Seal the open end of a controller case against rain and hosing. A thin sheet-metal plate closes the end and stands 2 mm off it when fitted.

Datum: the outer face of the case's base, and the centre line across it. The cavity is 130 mm wide, ±65 mm, and runs from 6 to 69 mm above the datum. Round it, the wall is 6 mm thick at the base, 3 mm at the top and 4.5 mm at the sides, with 3 mm cooling fins outside the top and sides. The plate covers 145 × 75 mm.

Four 3.5 mm tapping screws pass through at ±62 mm across, 9 and 66 mm up, so they sit in the corners of the cavity, each in a boss of 8.4 mm diameter that is slit open to the cavity. The plate is only 1.5 mm thick and must not be bowed. 240 a year.

A soft seal is needed, because a 1.5 mm plate held at four corners would bow over hard rubber. Closed-cell foam presses lightly and doesn't soak up water. At 3 mm thick it is squeezed to the 2 mm gap, by a third. It is too soft to stop the screws, so they are tightened only until the plate meets 2 mm strips laid on the fins at both sides, which are then drawn out.

The gasket is a frame 5 mm wide all round the cavity, 140 × 73 mm outside and 130 × 63 mm inside. It bears on the walls, and where the top wall is only 3 mm thick it runs out over the roots of the fins.

The screws are the weak points, since they pass through the cavity's corners, inside the frame. Each gets a pad 10 mm square with rounded corners, which covers its boss, and a 2.5 mm hole. A 3.5 mm hole wouldn't hug the screw: it is only as small as the thread's crests, and water could follow the groove, about 2.6 mm across at its root, into the case. At 2.5 mm the foam closes on the root too. The screws are pushed through the foam before they are turned.

It is laser-cut from sheet. A few hundred a year don't pay for a cutting die, and the outline can still change with the case.

CAD program (CadQuery, mm):

```python
"""Controller gasket."""

import cadquery as cq

SIDES = (-1, 1)
CASE_T = 75
CASE_H = 145
CASE_BASE = 6
CASE_WALL = 3
CASE_SIDE = 4.5
FIN_H = 3
CASE_PORTS = [(x, s * 62) for x in (9, 66) for s in SIDES]
GASKET_T = 3
GASKET_PAD = 10
GASKET_HOLE = 2.5  # hugs the root of a 3.5 mm tapping screw's thread


def make_gasket(outside, inside, middle, ports):
    """A frame about (0, middle), with a pad round each screw."""
    length, width, radius = outside
    frame = (
        cq.Workplane("XY", origin=(0, middle, 0))
        .rect(length, width)
        .extrude(GASKET_T)
        .edges("|Z")
        .fillet(radius)
        .faces(">Z")
        .workplane(origin=(0, middle, 0))
        .rect(*inside)
        .cutThruAll()
    )
    pads = (
        cq.Workplane("XY")
        .pushPoints(ports)
        .rect(GASKET_PAD, GASKET_PAD)
        .extrude(GASKET_T)
        .edges("|Z")
        .fillet(4)
    )
    return (
        frame.union(pads)
        .faces(">Z")
        .workplane(origin=(0, 0, 0))
        .pushPoints(ports)
        .hole(GASKET_HOLE)
    )


inside = (CASE_H - 2 * (FIN_H + CASE_SIDE), CASE_T - FIN_H - CASE_WALL - CASE_BASE)

result = make_gasket((inside[0] + 10, inside[1] + 10, 5), inside, CASE_BASE + inside[1] / 2, [(y, x) for x, y in CASE_PORTS])
```
